- Fixed half of a water swivel on a fire monitor: joins a pipe to a gear case while a hollow spindle turns inside.
- Datum: spindle axis and the case's end face; lengths outward.
- Case: 128 mm outside, 100 bore. A bearing's outer ring lies 10 mm inside and must be held. A nut of 89 diameter ends 0.5 inside the face.
- Five M6 threads at 57 mm radius, on a 60-degree pattern. The sixth place lies behind the pipe bend, which, seen from outside, leaves to the left and 14 degrees below level.
- Spindle: 65 mm diameter, ending at 24 mm, with a tapered nose.
- Stainless bend, 76.1 × 3 mm, begins at 30 mm.
- O-rings: 64 × 4 for water, 64.5 × 2 as a second barrier. Leakage must never reach the bearing.
- 12 bar; 1,600 N of recoil across the axis, 158 mm inboard.
- 120 a year.

One turned piece of 304 can do the welding, sealing and locating together, so the seal bore stays true to the bearing seat.

A 99.9 mm spigot, 10 mm long, centres it in the case and holds the bearing's outer ring. Its 94 mm bore clears the nut. The flange is 14 mm thick. Water pushes with 1.2 × 3,318 = 4.0 kN, or 0.8 kN a screw, and the recoil's 250 N m adds about 1.8 kN on the worst one. M6 carries that.

The bore is 65.6 mm. Nearest the water, a groove of 71.6 mm diameter squeezes the 4 mm ring by about 17%. Next comes an empty groove with a 3.5 mm hole straight down, so leakage drips out where it can be seen. The 2 mm ring lies behind it, in front of the bearing. Outside, the hub steps from 84 down to 76.1 mm to meet the bend.

The model, in build123d:

```python
"""Lift flange. z runs outward along the spindle's axis from the plane of the recoil, so the case's end face lies at z = 158; y points up."""

from math import cos, dist, radians, sin
from build123d import *

PIPE_D = 76.1
CASE_R = 64
SEAL_D = 65
SWIVEL_BEARING = (80, 100, 10)
SEAL_BORE = SEAL_D + 0.6
SEAL_GROOVE = SEAL_D + 6.6
LIFT_SEAL = 170
LIFT_BACKSEAL, LIFT_WEEP, WEEP_D, LIFT_HUB = 160, 166, 3.5, 180  # what passes the water seal drains from a groove in front of a second seal, and never reaches the bearings
RETURN_TILT = 14
LIFT_BEARINGS = (73, 138)
LIFT_END = 158
LIFT_FLANGE = 172
LOOP_X = 188
LIFT_BOLTS = [(57 * cos(radians(a)), 57 * sin(radians(a))) for a in range(180 + RETURN_TILT + 60, 180 + RETURN_TILT + 360, 60)]
DOWN = (Align.CENTER, Align.CENTER, Align.MAX)
CLEAR = {3: 3.4, 4: 4.5, 5: 5.5, 6: 6.6, 8: 9, 10: 11, 12: 13.5}
GROOVES = {2: (2.6, 1.5), 3: (4, 2.3), 4: (5.3, 3.1)}  # an O-ring's cord: its groove's width, and its depth in a face
CUT = Mode.SUBTRACT


def front(y):
    """The plane at y that looks toward -y, which is down here; its spots are (x, z)."""
    return Plane.XZ.offset(-y)


def outline(corners, plane=Plane.XY):
    """A closed outline; a corner's third number is its radius."""
    with BuildSketch(plane) as sketch:
        Polygon(*[c[:2] for c in corners], align=None)
        for corner in corners:
            if len(corner) > 2:
                fillet(sketch.vertices().sort_by_distance((*corner[:2], 0))[0], corner[2])
    return sketch.sketch


def stepped(start, outside, inside=(), edge=0.5):
    """The half section of a turned piece along z. Each step is (d, end) or, for a cone, (d, d at its end, end); square outer corners get a chamfer."""
    def run(steps):
        z, spots = start, []
        for step in steps:
            spots += [(step[0] / 2, z), (step[-2] / 2, step[-1])]
            z = step[-1]
        return spots

    spots = run(outside) + run(inside or [(0, outside[-1][-1])])[::-1]
    spots = [p for p, q in zip(spots, spots[1:] + spots[:1]) if dist(p, q) > 1e-6]
    corners = []
    for a, b, c in zip(spots[-1:] + spots, spots, spots[1:] + spots[:1]):
        cross = ((b[0] - a[0]) * (c[1] - b[1]) - (b[1] - a[1]) * (c[0] - b[0])) / (dist(a, b) * dist(b, c))
        if cross > 0.95 and b[0] > 0 and edge and min(dist(a, b), dist(b, c)) >= 2.4 * edge:
            corners += [tuple(u + (v - u) * edge / dist(b, p) for u, v in zip(b, p)) for p in (a, c)]
        elif abs(cross) > 1e-6:
            corners.append(b)
    return outline(corners, Plane.XZ)


def holes(plane, spots, d, depth, mode=CUT):
    """Flat-bottomed holes that go in against the plane's normal; with Mode.ADD, bosses."""
    with Locations(*[Location(plane) * Pos(*spot) for spot in spots]):
        Cylinder(d / 2, depth, align=DOWN, mode=mode)


def lift_flange_blank():
    grooves = [(LIFT_BACKSEAL, SEAL_D + 3.3, GROOVES[2][0]), (LIFT_WEEP - 2, SEAL_GROOVE, 4), (LIFT_SEAL, SEAL_GROOVE, GROOVES[4][0])]  # start, diameter, width
    with BuildPart() as part:
        revolve(stepped(LIFT_BEARINGS[1] + SWIVEL_BEARING[2], [(SWIVEL_BEARING[1] - 0.1, LIFT_END), (2 * CASE_R, LIFT_FLANGE), (84, LIFT_HUB), (PIPE_D, LOOP_X)],
                        [(94, LIFT_END + 0.5), *[step for at, d, width in grooves for step in ((SEAL_BORE, at), (d, at + width))], (SEAL_BORE, LOOP_X)], 0.3), Axis.Z)
    return part.part


with BuildPart() as part:
    add(lift_flange_blank())
    holes(Plane.XY.offset(LIFT_FLANGE), LIFT_BOLTS, CLEAR[6], LIFT_FLANGE - LIFT_END)
    holes(front(-CASE_R), [(0, LIFT_WEEP)], WEEP_D, CASE_R - SEAL_D / 2)  # the weep hole, straight down

result = part.part
```
